Where a motor's 7 mm power lead leaves the frame, this part covers the opening, keeps out water jets and stops any pull, push or twist on the lead from reaching its cores. With x along the motor and z outward from a flat pad on the frame, the pad runs from x = -17 to 17.5; M3 threads 4.3 mm deep lie at (2, ±14.5), a 5 x 12 mm window at x = -11.8, and an earth screw 4.8 mm high at (-6.5, -12.8). A 2.5 mm rubber gasket, with 5.4 mm holes at the M3 threads and a rubber saddle under the lead, must be squeezed to 2; the lead leaves toward +x with its axis at z = 6 and carries a crimped hexagonal sleeve, 9.5 mm across flats and 4 mm long; there is room out to z = 20, and 50,000 are needed a year.

The cradle, the screw sleeves and the shell come out of one mould, in PBT with 30% glass of V0 grade. The shell is 34 mm long and 37 wide with 2 mm walls, and its top at 14.8 mm leaves height for the cores to bend.

A pocket 4.3 mm long and 9.8 wide at its mouth holds the crimped sleeve with 0.1 to 0.3 mm of play. Ribs in front and behind stop pull and push, and the cheeks stop the hexagon turning.

The notch in the front wall grips the jacket 0.3 mm under its radius, and the gasket's saddle closes it from below. Two 5.4 mm sleeves round the screws reach down to the pad and stop the gasket's squeeze at 2 mm. The screw heads sit at 8.5 mm in slots open to the side, so a 12 mm screw enters the thread by 3.5 mm and doesn't reach its end.

The part in build123d (millimetres):

```python
"""Lead outlet."""

from math import radians, tan
from build123d import *

M3_CLEAR = 3.4
MOULD_DRAFT = 1
EDGE = 0.3
OUTLET_L, OUTLET_W, OUTLET_H, OUTLET_WALL = 34, 37, 14.8, 2
OUTLET_SHOULDER, OUTLET_TOP_W = 8, 31
OUTLET_STEP_X, OUTLET_STEP = -8, 1.5
OUTLET_SCREW_AT, OUTLET_SEAT, OUTLET_POCKET_W = (2, 14.5), 8.5, 6.2
SLEEVE_D = 5.4  # stops the squeeze of the gasket
OUTLET_GAP = 2
LEAD_BITE = 0.3  # notch and saddle squeeze the jacket all round
LEAD_H, LEAD_NOTCH_W, SADDLE_L = 6, 8, 6
STOP_AF, STOP_L, STOP_PLAY = 9.5, 4, 0.3  # a sleeve crimped on the jacket takes pull, push and twist
CRADLE_WALL = 1.5  # the outlet holds that sleeve between two ribs and two cheeks
STOP_X = OUTLET_L / 2 - SADDLE_L - STOP_PLAY
POWER_LEAD_D = 7
UP = (Align.CENTER, Align.CENTER, Align.MIN)


def lean(height, angle):
    """How far a drafted wall moves over its height."""
    return height * tan(radians(angle))


OUTLET_SCREWS = [(OUTLET_SCREW_AT[0], side * OUTLET_SCREW_AT[1]) for side in (-1, 1)]


def outlet_body(wall=0.0):
    """The outlet's outside, or with a wall the room in it: bevelled along both sides, lower at the rear."""
    end, side, top = OUTLET_L / 2 - wall, OUTLET_W / 2 - wall, OUTLET_H - wall
    slope = lean(OUTLET_H, MOULD_DRAFT)
    with BuildPart() as body:
        with BuildSketch(Plane.YZ):
            half = [(side, OUTLET_GAP), (side - slope / 2, OUTLET_SHOULDER - wall / 4), (OUTLET_TOP_W / 2 - wall * 2 / 3, top)]
            Polygon(*half, *[(-y, z) for y, z in reversed(half)], align=None)
        extrude(amount=end, both=True)
        with BuildSketch(Plane.XZ):
            Polygon((-end, OUTLET_GAP), (end, OUTLET_GAP), (end - slope, top), (OUTLET_STEP_X + wall, top),
                    (OUTLET_STEP_X + wall - 0.1, top - OUTLET_STEP), (slope - end, top - OUTLET_STEP), align=None)
        extrude(amount=side, both=True, mode=Mode.INTERSECT)
    return body.part


def lead_notch():
    """The way of the power lead through the outlet's front wall and clamping rib."""
    with BuildSketch(Plane.YZ.offset(OUTLET_L / 2 - SADDLE_L - 1)) as notch:
        Polygon((-LEAD_NOTCH_W / 2 - 0.2, OUTLET_GAP), (LEAD_NOTCH_W / 2 + 0.2, OUTLET_GAP), (LEAD_NOTCH_W / 2, LEAD_H), (-LEAD_NOTCH_W / 2, LEAD_H), align=None)
        with Locations((0, LEAD_H)):
            Circle(POWER_LEAD_D / 2 - LEAD_BITE)
    return notch.sketch


CRADLE_X, CRADLE_W = STOP_X - STOP_L - STOP_PLAY - CRADLE_WALL, STOP_AF + STOP_PLAY  # its rear face and its clear width


def outlet_pockets(width, z):
    """A slot at each screw, open to the side."""
    with BuildSketch(Plane.XY.offset(z)) as pockets:
        with Locations([(x, 1.5 * y) for x, y in OUTLET_SCREWS]):
            SlotCenterToCenter(OUTLET_SCREW_AT[1], width, rotation=90)
    return pockets.sketch


height = OUTLET_H - OUTLET_GAP
with BuildPart(mode=Mode.PRIVATE) as room:
    add(outlet_body(OUTLET_WALL))
    fillet(room.edges() - room.faces().sort_by(Axis.Z)[0].edges(), OUTLET_WALL / 4)
    extrude(outlet_pockets(OUTLET_POCKET_W + 2.8, OUTLET_GAP), height, taper=-MOULD_DRAFT, mode=Mode.SUBTRACT)
    with BuildSketch(Plane.XY.offset(OUTLET_GAP)):
        with Locations((CRADLE_X, 0)):
            RectangleRounded(OUTLET_L, CRADLE_W + 2 * CRADLE_WALL, CRADLE_WALL, align=(Align.MIN, Align.CENTER))
    extrude(amount=height, taper=-MOULD_DRAFT / 2, mode=Mode.SUBTRACT)
with BuildPart() as outlet:
    add(outlet_body())
    fillet(outlet.edges() - outlet.faces().sort_by(Axis.Z)[0].edges(), OUTLET_WALL / 4)
    add(room.part, mode=Mode.SUBTRACT)
    # the cradle: a pocket for the crimped sleeve, and one between its front rib and the wall
    for start, end in ((CRADLE_X + CRADLE_WALL, STOP_X), (STOP_X + CRADLE_WALL, OUTLET_L / 2 - OUTLET_WALL)):
        for z, less in ((OUTLET_GAP, 0), (OUTLET_H - OUTLET_WALL, lean(height - OUTLET_WALL, MOULD_DRAFT))):
            with BuildSketch(Plane.XY.offset(z)):
                with Locations(((start + end) / 2, 0)):
                    RectangleRounded(end - start - less, CRADLE_W - less, EDGE)
        loft(ruled=True, mode=Mode.SUBTRACT)
    extrude(lead_notch(), SADDLE_L + 2, mode=Mode.SUBTRACT)
    with BuildSketch(Plane.YZ.offset(CRADLE_X - 1)):
        with Locations((0, OUTLET_GAP)):
            SlotCenterToCenter(2 * (LEAD_H - OUTLET_GAP), POWER_LEAD_D + STOP_PLAY, rotation=90)
    extrude(amount=CRADLE_WALL + 2, mode=Mode.SUBTRACT)
    extrude(outlet_pockets(OUTLET_POCKET_W, OUTLET_SEAT), height, taper=-MOULD_DRAFT, mode=Mode.SUBTRACT)
    with Locations(OUTLET_SCREWS):
        Cone(SLEEVE_D / 2 - 0.05, SLEEVE_D / 2, OUTLET_GAP, align=UP)
        Cone(M3_CLEAR / 2, M3_CLEAR / 2 - 0.1, OUTLET_SEAT, align=UP, mode=Mode.SUBTRACT)

result = outlet.part
```
